- Seals a spectrophotometer's sample chamber against light and splashes where the outer shell comes down over the chamber's walls.
- The walls are 2.4 thick. Their middles run through (0, 28), (137, 28), (137, 0), (167.5, 0), (167.5, 162) and (0, 162).
- Two notches for the beam cut the wall tops, 11 wide at (122, 28) and 22 wide at (122, 162). A plate 1 thick closes each from outside, from 1.45 outside the middles, with its top edge 0.5 below the wall tops.
- The shell's flat underside ends up 3.0 above the wall tops. A drip lip hangs from it, with its outer face 2 inside the walls' middles. Up to y = 55 the underside ends at x = 169, where a hollow in the shell begins.
- Neighbouring rooms have lids. Each has a tongue level with the wall tops, starting 2.8 outside the middles, and a raised edge from 5 outside.
- The shell is screwed down by four screws and comes off for service. Heights vary by a few tenths.
- Samples and 70% ethanol may reach it.

Heights that vary by tenths call for something soft, so this is soft black self-adhesive foam, stuck to the shell so that it lifts off with it. It must be closed-cell EPDM: open cells would soak up spills, and EPDM stands 70% ethanol. At 4.8 thick it is squeezed to 3.0, by 37.5%. If the shell sits 0.5 high it is still squeezed by 27%. On the lower edges of the two beam plates these figures are 27% and 17%, which still closes the notches.

The band is 6.8 wide. Its inner edge runs 1.8 inside the walls' middles, 0.2 from the drip lip, which guides it into place. Its outer edge runs 5 outside, so it covers the wall and the first 2.2 of the lids' tongues. Light then has no way through between wall and lid. Under the shell's hollow the outer 3.5 of the band hang free, but the 3.3 that stick still cover the wall, and no lid lies there.

Foam that gives 30 kPa at this squeeze pushes back with at most 30 kPa × 4,600 mm² = 140 N, which four screws share. The ring is cut in one piece on a steel-rule die, so it has no joints to leak.

CAD program (build123d, mm):

```python
"""Chamber gasket, drawn unsqueezed. The brief's origin lies at x = 30, y = 10 here, and the top sticks to the shell."""

from build123d import *

DRAFT = 1
CHAMBER_X = 197.5
CHAMBER_Y = (38, 172)
GASKET = 4.8
TUNNEL_X = (116, 167)
CHAMBER = [(30, CHAMBER_Y[0]), (TUNNEL_X[1], CHAMBER_Y[0]), (TUNNEL_X[1], 10), (CHAMBER_X, 10), (CHAMBER_X, CHAMBER_Y[1]), (30, CHAMBER_Y[1])]


def outline(points, r=0):
    wire = Wire.make_polygon(points)
    face = Face(wire.fillet_2d(r, wire.vertices()) if r > 0 else wire)
    return face if face.normal_at().Z > 0 else outline(points[::-1], r)


def grown(face, by):
    return Face(face.face().outer_wire().offset_2d(by, Kind.INTERSECTION)) if by else face


def drafted(face, z0, z1, draft=DRAFT):
    """The outline drawn from level z0 to z1, narrowing on the way by the draft."""
    solid = Solid.extrude(face.face().moved(Pos(0, 0, z0)), (0, 0, z1 - z0))
    sides = [f for f in solid.faces() if abs(f.normal_at().Z) < 0.5]
    return solid.draft(sides, Plane((0, 0, z0), z_dir=(0, 0, z1 - z0)), draft) if draft else solid


def pad(face, z0, z1, draft=0):
    add(drafted(face, z0, z1, draft))


def gasket_outline():
    return grown(outline(CHAMBER), 5)


def gasket_face():
    return gasket_outline() - grown(outline(CHAMBER), -1.8)


with BuildPart() as p:
    pad(gasket_face(), 0, GASKET)

result = p.part
```
